We build a 200 V frameless motor into an earthed aluminium housing and need something between the two at the lower end. It has two jobs: to set the height of the stator's iron stack while its glue cures, and to insulate the copper from the housing's wall.

Datum is the floor of the housing's bore, z = 0. The bore is 133 across. The underside of the stack, also 133 across, must stand at z 9.5. From it the end winding hangs down 6.5, with an outside diameter of 128. The stack weighs about 0.6 kg, and 1.1 kg with its two end windings, which go in with it.

The winding may reach 110 °C. Nothing moves against the piece, and it stays shut in for the motor's life. One per robot, 400 a year.

A plain ring answers both jobs: its ends carry the stack, and its wall stands between copper and housing. Phenolic laminate insulates, keeps its shape at 110 °C and is sold as tube. The thin wall below is no stock size, so a thicker tube is turned inside and out and parted off at 9.5 mm. A moulded ring would need a tool for 400 simple pieces.

Between winding and bore there are 2.5 mm. I make the wall 1.5 thick, from 129.7 to 132.7 across. Outside, 0.3 mm of play on the diameter lets it drop in. Inside, 0.85 mm stays free all round, so it goes over the winding without scraping the enamel.

It needs no fixing, as the glued stack shuts it in.

CAD program (FreeCAD, mm):

```python
"""Waist winding liner. z = 0 is the reducer's seat: the floor of the housing's bore is at z -83.5, and the stack's underside at z -74."""

import FreeCAD as App
import Part
from FreeCAD import Vector

in_z = -52
stator_d = 133
stack = 20
winding = 6.5

liner_d = stator_d - 0.3
stack_top = in_z - 2
stack_foot = stack_top - stack
wall_z = stack_foot - winding - 3


def sleeve(bore, d, low, high):
    outer = Part.makeCylinder(d / 2, high - low, Vector(0, 0, low))
    inner = Part.makeCylinder(bore / 2, high - low + 2, Vector(0, 0, low - 1))
    return outer.cut(inner)


LINER_WALL = 1.5

result = sleeve(liner_d - 2 * LINER_WALL, liner_d, wall_z, stack_foot)
Part.show(result)
```
